This is the rear wheel of a portable cleaning machine, needed 6,000 times a year. It turns on a fixed-size 15.875 mm steel axle between washers 47.5 mm apart, and carries a foam tyre, 305 mm outside and 216 mm inside by 46 wide, that is moulded round it and must not creep off sideways. A domed cover of 182 mm diameter sits on its outer side, 21.5 mm from the wheel's mid-plane, and holds by five hooks 18 mm wide and about 2 mm thick, on a radius of 85 mm, whose catches lie 2.4 mm beyond the mid-plane; the load is up to 740 N, with knocks from sills, on wet floors.

Polypropylene runs on a steel axle without a bush here: 740 N on 15.9 × 46 mm averages about 1 MPa, at walking speed. The bore's draft puts more of it on the middle until the bore beds in, so wear is to be tested. It doesn't rust, and injection moulding suits 6,000 a year.

Walls are about 3 to 4 mm throughout. A 4 mm disc lies at the mid-plane, with ten ribs 2.6 mm thick on its outer side to stiffen it. Near the edge it steps out to a flat land that seats the cover, and the rim hangs from that land. Everything opens to one side or the other, so a two-part mould is enough. The bore widens from 16.2 mm in the middle to 16.7 at its ends as draft for both halves.

A rib 4 mm high round the rim keys the tyre against sideways creep. Five slots of 20 × 3.4 mm through the disc take the cover's hooks, midway between ribs. The hub is 46 mm long, which leaves 1.5 mm of play between the washers.

The model, in OpenSCAD:

```openscad
/* Wheel. */

$fn = 360;

WHEEL_W = 46;
RIM_R = 108;
CAP_Z = 21.5;
HOOK_START = 23;
RIM_SEAT = [[RIM_R, WHEEL_W / 2], [RIM_R + 0.4, 2], [RIM_R + 4, 1.5], [RIM_R + 4, -1.5], [RIM_R + 0.4, -2], [RIM_R, -WHEEL_W / 2]];

half = WHEEL_W / 2;

// A half section [r, z] turned about z.
module turned(points) {
    rotate_extrude() polygon(points);
}

// Children set out on a circle, their x pointing outwards.
module polar_array(radius, start, count) {
    for (i = [0 : count - 1])
        rotate([0, 0, start + i * 360 / count])
            translate([radius, 0, 0])
                children();
}

module spoke(length, width, height, taper) {
    inset = height * tan(taper);
    linear_extrude(height = height, scale = [1 - 2 * inset / length, 1 - 2 * inset / width])
        square([length, width], center = true);
}

difference() {
    union() {
        turned([
            [8.1, 0], [8.35, half], [12, half], [12.4, 2], [88, 2], [88.4, CAP_Z], [100, CAP_Z], [101.5, half],
            each RIM_SEAT,
            [104.8, -half], [104.3, 18.5], [91.8, 18.5], [91.5, -2], [12.4, -2], [12, -half], [8.35, -half]
        ]);

        // spokes
        translate([0, 0, 1])
            polar_array(50.5, HOOK_START + 18, 10)
                spoke(80, 2.6, 17, 0.8);
    }

    // slots for the cover's hooks
    polar_array(85.6, HOOK_START, 5)
        cube([3.4, 20, 4.2], center = true);
}
```
